A small brushless motor has a self-supporting copper winding that ends close to a sensor board. This part holds the winding square, centred and at its distance from the board, and turned correctly to the sensors. Positions run forward from the board's front face; angles run anticlockwise from the right-hand horizontal, seen from the rear.

- Winding: 6.7 mm outside, 4.7 mm inside, its end at 0.8 mm.
- Three leads, 0.25 mm thick, run to the board on a radius of 3.2 mm at 30°, 150° and 330°.
- Board: 0.8 mm thick, with two 0.65 mm holes at 3.3 mm left and right of the axis. Nothing of this part may stand out behind it.
- Sensors on the board face the rotor and the coil's end, so the middle stays open.
- Surrounding metal bore: 8.2 mm.
- An insulating sleeve round the winding ends at 2.4 mm.
- Up to 80 °C; electrically insulating.
- 3,000 a year.

Bare lead ends pass close to metal here, so the collar is a plastic moulding. Glass-filled PBT insulates and keeps its shape at 80 °C.

The ring is 8.15 mm across and 2 mm long, which leaves 0.4 mm to the sleeve. Its front 1.2 mm is bored to 6.75 mm and centres the winding. Behind that the bore narrows to 5.9 mm, and the ledge so formed stops the winding 0.8 mm from the board. The ledge covers only the outer 0.4 mm of the coil's end, so the sensors still see the rest.

Three slots, 0.8 mm wide, let the leads through at their uneven angles and leave 0.47 mm of wall outside them. Two pegs of 0.6 mm enter the board's holes and fix both centre and angle; the uneven slots rule out a half turn. They are 0.7 mm long, so they end 0.1 mm below the board's rear face. Every feature runs along the axis, and the mould opens in one pull.

The model, in build123d:

```python
"""Winding collar. Seats the winding's end square and at its distance from the Hall board (the sensor board), into which it is pegged.

z runs rearward from the collar's front end, so the board's front face is at z = 2. Seen from the rear, x points right and y up.
"""

import math
from build123d import *

BORE_LEAD_IN = 0.15
WINDING_D = 6.7
COIL_COLLAR_D, COIL_COLLAR_BORE, COIL_SEAT_L, COIL_GAP, LEAD_SLOT_W = 8.15, 5.9, 1.2, 0.8, 0.8  # the collar that stands the winding on the Hall board
TAP_R = 3.2
TAP_ANGLES = (30, 150, 330)
BOARD_PEG_D = 0.6
BOARD_PEG_L = 0.7
HALL_PEGS = [(-3.3, 0), (3.3, 0)]
COIL_COLLAR_L = COIL_SEAT_L + COIL_GAP
COIL_COLLAR_OUTSIDE = [(COIL_COLLAR_D, COIL_COLLAR_L, 0, 0.2)]
COIL_COLLAR_INSIDE = [(WINDING_D + 0.05, COIL_SEAT_L, 0.2, 0), (COIL_COLLAR_BORE, COIL_GAP, 0, 0)]


def contour(steps, bore=False):
    """The corners (diameter, z) along a table of steps. A chamfer narrows a shaft and widens a bore."""
    corners, z, way = [], 0, 2 if bore else -2
    for d, length, front, rear in steps:
        corners += [(d + way * front, z), (d, z + front)] if front else [(d, z)]
        z += length
        corners += [(d, z - rear), (d + way * rear, z)] if rear else [(d, z)]
    return [b for a, b in zip([None] + corners, corners) if not a or math.dist(a, b) > 1e-6]


def half_section(outside, inside=()):
    """What is revolved about z to give a turned piece."""
    outer = contour(outside)
    inner = contour(inside, bore=True) or [(0, 0), (0, outer[-1][1])]
    with BuildSketch(Plane.XZ) as section:
        with BuildLine():
            Polyline(*[(d / 2, z) for d, z in outer + inner[::-1]], close=True)
        make_face()
    return section.sketch


def polar(r, angle):
    return r * math.cos(math.radians(angle)), r * math.sin(math.radians(angle))


with BuildPart() as collar:
    revolve(half_section(COIL_COLLAR_OUTSIDE, COIL_COLLAR_INSIDE), Axis.Z)
    # Three slots pass the coil leads.
    with BuildSketch():
        for angle in TAP_ANGLES:
            SlotCenterPoint(polar(TAP_R / 2, angle), polar(TAP_R, angle), LEAD_SLOT_W)
    extrude(amount=COIL_COLLAR_L, mode=Mode.SUBTRACT)
    with BuildSketch(Plane.XY.offset(COIL_COLLAR_L)):
        with Locations(*HALL_PEGS):
            Circle(BOARD_PEG_D / 2)
    extrude(amount=BOARD_PEG_L)
    chamfer(collar.edges().group_by(Axis.Z)[-1], BORE_LEAD_IN)

result = collar.part
```
